- Job: hold a cylindrical joint actuator down in a half-round saddle, so that 5 N m of peak torque can't turn it.
- Axes: Z is the actuator's axis; the saddle's flat faces lie on x = 0 and the part sits on the +X side.
- The actuator is 44 mm across from z = −22.5 to 11.1, with a 45.6 mm ridge at z = −8 to −6. At its front end, half of each of two lugs stands on this side: 46.6 mm over, 6.9 mm high from x = 0, 2.7 mm long.
- A bearing lies inside it at z = −20.5 to −15.5 and must stay free of pressure.
- The saddle has M2.5 threads, 4.5 mm deep, at y = ±25 and z = −13.5 and 11.5.
- A round end cover fills the back: 43.96 mm at z = 15 to 16.5, 44.6 mm beyond.
- A yoke swings past at 28.5 mm radius and at z = −23 and 21. Its inner corners are rounded to a 5 mm radius.
- Indoor robot; 6,000 a year.

Friction has to hold the torque, so the cap must squeeze. I leave its split faces 0.2 mm short of the saddle. Four M2.5 screws at about 700 N each, with friction of 0.1 on both halves, hold 2 × 2,800 × 0.1 × 0.022 = 12 N m.

It is die-cast in A380, pulled straight off the split, with its counterbores cast in. The seat is then bored to 44 mm and grooved for the ridge. Pockets lighten it to a 2 mm skin and leave full lands at z = −10 to −4 and 5.5 to 8.5, clear of the bearing.

The front counterbores come close to the bore. There I carry the seat's metal forward as a wall and undercut it to 44.2 mm, so that it doesn't press on the actuator. The wall is only 0.6 mm thick. The screw heads sit on 4 mm of metal. The outside radius is 28 mm, 0.5 mm inside the yoke.

The notches for the lugs are 3.3 mm long at the split and 7.2 mm high from x = 0. Their draft takes 0.3 mm off the length by the top of the lugs, so a notch of 3 mm would leave only 2.7 mm there, for lugs of 2.7 mm. A height of 7 mm would clear the lugs' 6.9 mm by only 0.1 mm. The casting's tolerance could then make the cap bind there before it grips. The longer and higher notches leave 0.3 mm both ways.

The model, in build123d:

```python
"""Clamp cap."""

import functools
import math
from build123d import *

AXIS_SPACING = 46  # the saddle's housing has two lobes, joined at a waist: this actuator's, and a second one's that lies square to it, so far off along -X
WAIST = AXIS_SPACING / 2
CORE_DRAFT = 2.5
END_DRAFT = 0.6
CORE_R = 0.6  # rounds the cores' edges
SEAM = 0.2  # gap at the caps and covers
CLEARANCE = {2: 2.2, 2.5: 2.7, 3: 3.4}
LOBE_R, LOBE_IDLER, LOBE_DRIVE, LOBE_CHAMFER = 28, 20.5, -22.5, 3.5
LOBE_MIDDLE = (LOBE_IDLER + LOBE_DRIVE) / 2
WAIST_BLEND = 20
SADDLE_D, MOUTH_D = 44, 45  # the actuator's seat, 44 H7, and its wider ends
SADDLE_FRONT = -10  # the seat begins well behind the output bearing, which the clamp must not squeeze
CAP_FRONT = -15  # in the clamp cap the seat runs on past the front counterbores, and gives them a wall
UNDERCUT_D, UNDERCUT = 44.2, (-16.5, -10.5)  # there it is cut clear of the actuator
RIDGE_GROOVE_D, RIDGE_GROOVE = 46, (-8, -6)  # in saddle and clamp cap: it takes the actuator's ridge, and so places the joint along its axis
CAP_SEAT = 16.5
NOTCH_W, NOTCH_Y, NOTCH_DEPTH = 14.4, 23.5, 3.3  # the actuator's lugs clock it, and the cap's grip takes the torque; the notches clear the lugs' top by 0.3, in length too, where the draft has narrowed them
CLAMP_SCREW_Y = 25
CLAMP_SCREW_PITCH = 25
CLAMP_SCREW_SEAT = 4.2
COUNTERBORE_D = 5.4  # for M2.5 heads
POCKET_BANDS = ((-20.5, SADDLE_FRONT), (-4, 5.5), (8.5, 14.5))  # cored behind the saddle; the two lands between them grip the actuator
RELIEF_BANDS, RELIEF_Y, RELIEF_R, POCKET_CORNER = ((-18, SADDLE_FRONT), POCKET_BANDS[1], (POCKET_BANDS[2][0], 16)), (-21, 21), 26, 2.2  # the same in the clamp caps
UP = (Align.CENTER, Align.CENTER, Align.MIN)
FAR = 100  # through everything
OTHER_JOINT = Location(Plane((-AXIS_SPACING, 0, 0), x_dir=(-1, 0, 0), z_dir=(0, -1, 0)))  # one joint's frame, seen from the other's


def lean(height, angle):
    return height * math.tan(math.radians(angle))


CLAMP_SCREWS = [(y, LOBE_MIDDLE + k * CLAMP_SCREW_PITCH / 2) for k in (1, -1) for y in (CLAMP_SCREW_Y, -CLAMP_SCREW_Y)]


def half_section(*corners):
    """The sketch that a round piece is revolved from: (diameter, z) at each corner."""
    with BuildSketch(Plane.XZ) as section:
        with BuildLine():
            Polyline(*[(d / 2, z) for d, z in corners], close=True)
        make_face()
    return section.sketch


def ring(bore, outside, height, edge=0):
    with BuildPart() as part:
        Cylinder(outside / 2, height, align=UP)
        if bore:
            Cylinder(bore / 2, height, align=UP, mode=Mode.SUBTRACT)
        if edge:
            chamfer(part.edges().filter_by(GeomType.CIRCLE), edge)
    return part.part


FLANK_ANGLE = math.atan2(WAIST, LOBE_IDLER) - math.acos(LOBE_R / math.hypot(WAIST, LOBE_IDLER))
FLANK_START = (-LOBE_R * math.sin(FLANK_ANGLE), LOBE_R * math.cos(FLANK_ANGLE))


def lobe_outline():
    """A lobe seen along its axis: a round end, and two flanks that blend into the other lobe's end faces."""
    (x, y), end = FLANK_START, -AXIS_SPACING - 2 * LOBE_R
    with BuildSketch() as outline:
        with BuildLine():
            ThreePointArc((x, -y), (LOBE_R, 0), (x, y))
            for side, face in ((1, -LOBE_DRIVE), (-1, LOBE_IDLER)):
                knee = x - (y - face) / math.tan(FLANK_ANGLE)
                FilletPolyline((x, side * y), (knee, side * face), (end, side * face), radius=WAIST_BLEND)
            Line((end, -LOBE_DRIVE), (end, -LOBE_IDLER))
        make_face()
    return outline.sketch


@functools.cache
def skin():
    """The outside of housing and caps. One chamfer runs round both lobes, and on through the waist."""
    with BuildPart() as part:
        extrude(lobe_outline(), FAR, both=True)
        extrude(OTHER_JOINT * lobe_outline(), FAR, both=True, mode=Mode.INTERSECT)
        chamfer(part.edges() - part.edges().filter_by(Plane.YZ), LOBE_CHAMFER)
    return part.part


def saddle(stock=0, begins=SADDLE_FRONT):
    """The actuator's seat, with a wider mouth at each end."""
    bore, step = SADDLE_D - 2 * stock, (MOUTH_D - SADDLE_D) / 2 + stock
    front, back = begins - 1, CAP_SEAT
    with BuildPart() as room:
        revolve(half_section((0, LOBE_DRIVE - 1), (MOUTH_D, LOBE_DRIVE - 1), (MOUTH_D, front), (bore, front + step), (bore, back - step),
                             (MOUTH_D, back), (MOUTH_D, LOBE_IDLER + 1), (0, LOBE_IDLER + 1)), Axis.Z)
    return room.part


def ridge_groove():
    low, high = RIDGE_GROOVE
    return Pos(0, 0, low) * ring(0, RIDGE_GROOVE_D, high - low)


def undercut():
    low, high = UNDERCUT
    return Pos(0, 0, low) * ring(0, UNDERCUT_D, high - low)


def lug_notches(way):
    with BuildPart() as core:
        with BuildSketch(Plane.YZ.offset(-way * NOTCH_W / 2)):
            with Locations((0, LOBE_DRIVE)):
                Rectangle(2 * (NOTCH_Y + lean(NOTCH_W / 2, CORE_DRAFT)), 2 * (NOTCH_DEPTH + lean(NOTCH_W / 2, CORE_DRAFT)))
        extrude(amount=way * NOTCH_W, taper=CORE_DRAFT)
    return core.part


def pockets(bands, across, depth, within=FAR):
    """Cores that lighten a saddle or a cap, from the split along X."""
    with BuildPart() as cores:
        for low, high in bands:
            with BuildSketch(Plane.YZ.offset(-math.copysign(1, depth))) as mouth:
                with Locations((sum(across) / 2, (low + high) / 2)):
                    RectangleRounded(across[1] - across[0], high - low, POCKET_CORNER)
            extrude(mouth.sketch, depth + math.copysign(1, depth), taper=CORE_DRAFT)
        Cylinder(within, FAR, mode=Mode.INTERSECT)
        fillet([e for f in cores.faces() if f.normal_at().X * math.copysign(1, depth) > 0.5 for e in f.edges()], CORE_R)
    return cores.part


def counterbores(plane, places, diameter, draft=CORE_DRAFT):
    """Cast counterbores that open along the plane's normal."""
    with BuildPart() as pins:
        with Locations(plane), Locations(*places):
            Cone(diameter / 2, diameter / 2 + lean(LOBE_R, draft), LOBE_R, align=UP)
    return pins.part


def clamp_cap_cores(stock):
    return [saddle(stock, CAP_FRONT), pockets(RELIEF_BANDS, RELIEF_Y, LOBE_R, RELIEF_R), lug_notches(1)]


def clamp_cap_pins():
    return counterbores(Plane.YZ.offset(CLAMP_SCREW_SEAT), CLAMP_SCREWS, COUNTERBORE_D, 1.5)


def clamp_cap_blank(stock):
    split, ends = SEAM - stock, lean(LOBE_R + 1, END_DRAFT)  # the split stands open by a seam, so that the screws squeeze the actuator
    with BuildPart() as blank:
        add(skin())
        with BuildSketch(Plane.XZ):
            Polygon((split, LOBE_DRIVE), (LOBE_R + 1, LOBE_DRIVE + ends), (LOBE_R + 1, LOBE_IDLER - ends), (split, LOBE_IDLER), align=None)
        extrude(amount=FAR, both=True, mode=Mode.INTERSECT)
    return blank.part


with BuildPart() as cap:
    add(clamp_cap_blank(0))
    for core in (*clamp_cap_cores(0), clamp_cap_pins(), ridge_groove(), undercut()):
        add(core, mode=Mode.SUBTRACT)
    with Locations(Plane.YZ), Locations(*CLAMP_SCREWS):
        Cylinder(CLEARANCE[2.5] / 2, CLAMP_SCREW_SEAT, align=UP, mode=Mode.SUBTRACT)

result = cap.part
```
